- Purpose: rise between two infeed rollers and hold the next box back.
- Rollers: 50 mm diameter, 80 mm apart, tops level with the box surface. The gate rises midway between them.
- Side plates: 560 mm apart and 8 mm thick, each with a vertical slot 3.6 mm wide, from 82 mm below the box surface to the open top, 2 mm below that surface.
- Lifting rod: vertical, 18 mm to one side of the gate's plane and midway between the plates. Its end face has an M6 thread and is 112 mm below the box surface when down. Stroke 50 mm.
- At rest the gate must be below the boxes; raised, it should stand at least 40 mm above the surface.
- Load: a box pushing with up to 75 N.
- 200 a year.

The gate must be thin enough for the slots and still reach sideways to the rod, which makes it an L of 3 mm steel sheet. It is laser cut, bent once and zinc plated. The upright stops 2 mm below the box surface at rest and 48 mm above it when raised.

The blade is 556 mm wide, 2 mm clear of each side plate. Only two ears, 28 mm high, go on into the slots, and they guide it and pass the box's push to the plates. They start 1 mm above the slot's lower end and stay inside the plates through the whole stroke.

If 75 N lands on one spot at the middle, the bending is 75 × 560 / 4 = 10.5 N·m. The upright alone gives 110 × 3²/6 = 165 mm³, so 64 MPa, fine for S235. The foot is 31.5 mm long overall and ends 30 mm from the gate's plane, with a 6.6 mm hole over the rod.

The model, in CadQuery:

```python
"""Gate, drawn at rest. z = 0 is the floor, and the box surface is at z = BED_Z."""

import cadquery as cq

CLEAR = {4: 4.5, 5: 5.5, 6: 6.6, 8: 9}
PLATE = 8

BED_Z = 657
INFEED_Y = 280
GATE_Z = 545
GATE_X = 18


def folded(t, width, top, corner, end):
    """Sheet bent along a middle line, to an inside radius of 1.25 t."""
    x, z = corner
    h = t / 2
    r = 1.25 * t
    return (
        cq.Workplane("XZ")
        .polyline([
            (x - h, top),
            (x - h, z - h),
            (end, z - h),
            (end, z + h),
            (x + h, z + h),
            (x + h, top),
        ])
        .close()
        .extrude(width / 2, both=True)
        .edges(cq.selectors.NearestToPointSelector((x + h, 0, z + h)))
        .fillet(r)
        .edges("|Y and <X and <Z")
        .fillet(r + t)
    )


sheet = folded(3, 2 * INFEED_Y - 4, BED_Z - 2, (0, GATE_Z + 1.5), GATE_X + 12)

bar = cq.Workplane("XY", origin=(0, 0, GATE_Z + 45)).box(3, 2 * (INFEED_Y + PLATE), 28)

hole = (
    cq.Workplane("XY", origin=(GATE_X, 0, GATE_Z + 3))
    .circle(CLEAR[6] / 2)
    .extrude(-3)
)

result = sheet.union(bar).cut(hole)
```
